This is the outer skin, sides and top, of a sprayer's liquid tank. It closes round two upright end plates, 618 mm wide and 576 mm high with top corners of 140 mm radius, whose outer faces are 524 mm apart; a floor of the same width lies between its lower edges. A filler neck with a 170 mm spigot and a 210 mm flange sits in the middle of the top. All joints must be tight to spray chemicals and repairable in a farm workshop. The tank is vented, so the skin bears only the liquid's own head, 0.06 bar at the bottom, through hot days and rough rides. Plan for 400 a year.

One sheet for both sides and the top leaves no seam along the shoulders. I use 8 mm polypropylene: it stands up to spray chemicals, needs no mould at 400 a year, and can be welded again with hot gas and rod.

The blank, 524 mm by about 1,660 mm, is cut by laser with the neck's hole in it. That hole is 170.6 mm, so the spigot centres the neck and the flange covers the gap for its weld. The two shoulders are then bent hot over a form to 140 mm inside, which follows the end plates and makes the skin 634 mm wide outside.

Taken as a plate 508 mm square with fixed edges, a side under a head that grows from nothing to 5.6 kPa at the floor sees most at its lower edge: 0.20 × 0.0056 × 508²/8² = 4.5 MPa. That is low for a short time, but creep on hot days has to be tested.

CAD program (FreeCAD, mm):

```python
"""Tank. The wrapper: sides and top in one sheet."""

import FreeCAD as App
import Part
from FreeCAD import Vector

PLAY = 0.3  # a side, where cut, folded or welded pieces go into each other
DECK_T = 3
CHASSIS_TOP = 300
DECK_Z = CHASSIS_TOP + DECK_T
TANK_X, TANK_W, TANK_TOP, TANK_SHOULDER = (-114, 410), 634, 892, 148
TANK_WALL, PAD_T = 8, 5
TANK_LOW, NECK_X = DECK_Z + PAD_T, sum(TANK_X) / 2
NECK_SPIGOT_D = 170


def shouldered(half, top, r):
    """A block along the tank, with its two long top edges rounded."""
    block = Part.makeBox(TANK_X[1] - TANK_X[0], 2 * half, top - TANK_LOW, Vector(TANK_X[0], -half, TANK_LOW))
    shoulders = [e for e in block.Edges
                 if abs(e.CenterOfMass.z - top) < 1e-3 and abs(abs(e.CenterOfMass.y) - half) < 1e-3]
    return block.makeFillet(r, shoulders)


half = TANK_W / 2
outside = shouldered(half, TANK_TOP, TANK_SHOULDER)
inside = shouldered(half - TANK_WALL, TANK_TOP - TANK_WALL, TANK_SHOULDER - TANK_WALL)
tank = outside.cut(inside)

neck = Part.makeCylinder(NECK_SPIGOT_D / 2 + PLAY, 4 * TANK_WALL, Vector(NECK_X, 0, TANK_TOP - 2 * TANK_WALL))
tank = tank.cut(neck)

result = tank
Part.show(result)
```
